A caster's fork turns between two rows of balls, and this cup is the fixed race under the lower row. Its top face, the datum, is clamped against another cup by a 10 mm pin, whose set tail is 15 mm across and bears on the underside. From there the part must pass down through the fork's 23.5 mm hole, whose lower edge is 3.4 mm below the datum, without touching it. It then carries 23 balls of 4 mm on a 29.7 mm circle, centres 5.5 mm down, inside a crown with a 33.9 mm bore. When the wheel carries 600 N, at least 320 N presses on this row, mostly at one side, and a single ball may reach about 3,000 MPa. Yearly need: 300,000.

The part has to be small at the top and wide below, so I make it a cone. Its flanks fall at 57° from a flat top and pass the edge of the fork's hole with about 0.5 mm to spare. At the foot, the sheet turns up into a trough of 2.1 mm radius, slightly over the ball's, which is the track. The brim is trimmed to 32.5 mm, leaving 0.7 mm to the crown's bore all round.

The contact pressure asks for a hard surface, and the shape for a sheet that draws well. 16MnCr5, 1.2 mm thick, gives both: drawn soft, restruck to coin the track, pierced 10.15 mm for the pin, then case hardened, plated and baked. The flat under the top is 14.8 mm across and takes the pin's 15 mm tail but for its outermost 0.1 mm; that is set against the start of the bend, which has dropped by less than 0.01 mm there.

The model, in CadQuery:

```python
"""Lower cup."""

from math import cos, radians, sin
import cadquery as cq

DISH_DEPTH = 2.3
KINGPIN_D = 10
RIVET_PLAY = 0.15
CROWN_D = 37.5
FORK_T, CUP_T, BALL_D, TRACK_R, RACE_PLAY = 1.8, 1.2, 4, 2.1, 0.13  # the play is that of one row, and takes up the scatter of the pressings
TRACK_LIP = 18
LOWER_CUP_D, LOWER_CUP_R, CONE_SLOPE, BRIM_SLOPE = 32.5, 2.7, 57, 45
TRACK_SINK, TRACK_SPAN = TRACK_R - BALL_D / 2, 2 * TRACK_R + FORK_T  # a seated ball lies off its track's centre
LOWER_R = CROWN_D / 2 - FORK_T - TRACK_R
UPPER_R = LOWER_R - TRACK_SPAN * sin(radians(TRACK_LIP))
UPPER_ROW = (UPPER_R, DISH_DEPTH - BALL_D / 2)  # radius and height of the balls' centres
UPPER_TRACK = (UPPER_R, UPPER_ROW[1] + TRACK_SINK - RACE_PLAY)  # centres of the fork's tracks
LOWER_TRACK = (LOWER_R, UPPER_TRACK[1] - TRACK_SPAN * cos(radians(TRACK_LIP)))
LOWER_ROW = (LOWER_R, LOWER_TRACK[1] + TRACK_SINK - RACE_PLAY)


def polar(centre, length, angle):
    return (centre[0] + length * cos(radians(angle)), centre[1] + length * sin(radians(angle)))


def lower_cup_form():
    """A cone that rises to the crown; the trough of its brim is the lower balls' track."""
    hole_r = (KINGPIN_D + RIVET_PLAY) / 2
    trough = (LOWER_R, LOWER_ROW[1] + TRACK_SINK)

    # the cone's flank is tangent to the bend at the crown and to the trough
    drop = -LOWER_CUP_R - trough[1]
    reach = (LOWER_CUP_R + TRACK_R + drop * cos(radians(CONE_SLOPE))) / sin(radians(CONE_SLOPE))
    bend = (LOWER_R - reach, -LOWER_CUP_R)

    flank = 90 - CONE_SLOPE
    bend_mid = (90 + flank) / 2
    start, end = 270 - CONE_SLOPE, 270 + BRIM_SLOPE
    trough_mid = (start + end) / 2
    bend_r, trough_r = LOWER_CUP_R - CUP_T, TRACK_R + CUP_T  # radii of the underside

    return (
        cq.Workplane("XZ")
        .moveTo(hole_r, 0)
        .lineTo(bend[0], 0)
        .threePointArc(polar(bend, LOWER_CUP_R, bend_mid), polar(bend, LOWER_CUP_R, flank))
        .lineTo(*polar(trough, TRACK_R, start))
        .threePointArc(polar(trough, TRACK_R, trough_mid), polar(trough, TRACK_R, end))
        .lineTo(*polar(trough, trough_r, end))
        .threePointArc(polar(trough, trough_r, trough_mid), polar(trough, trough_r, start))
        .lineTo(*polar(bend, bend_r, flank))
        .threePointArc(polar(bend, bend_r, bend_mid), (bend[0], -CUP_T))
        .lineTo(hole_r, -CUP_T)
        .close()
        .revolve(360, (0, 0, 0), (0, 1, 0))
    )


cup = lower_cup_form().intersect(
    cq.Workplane("XY").circle(LOWER_CUP_D / 2).extrude(LOWER_CUP_D / 2, both=True)
)

result = cup
```
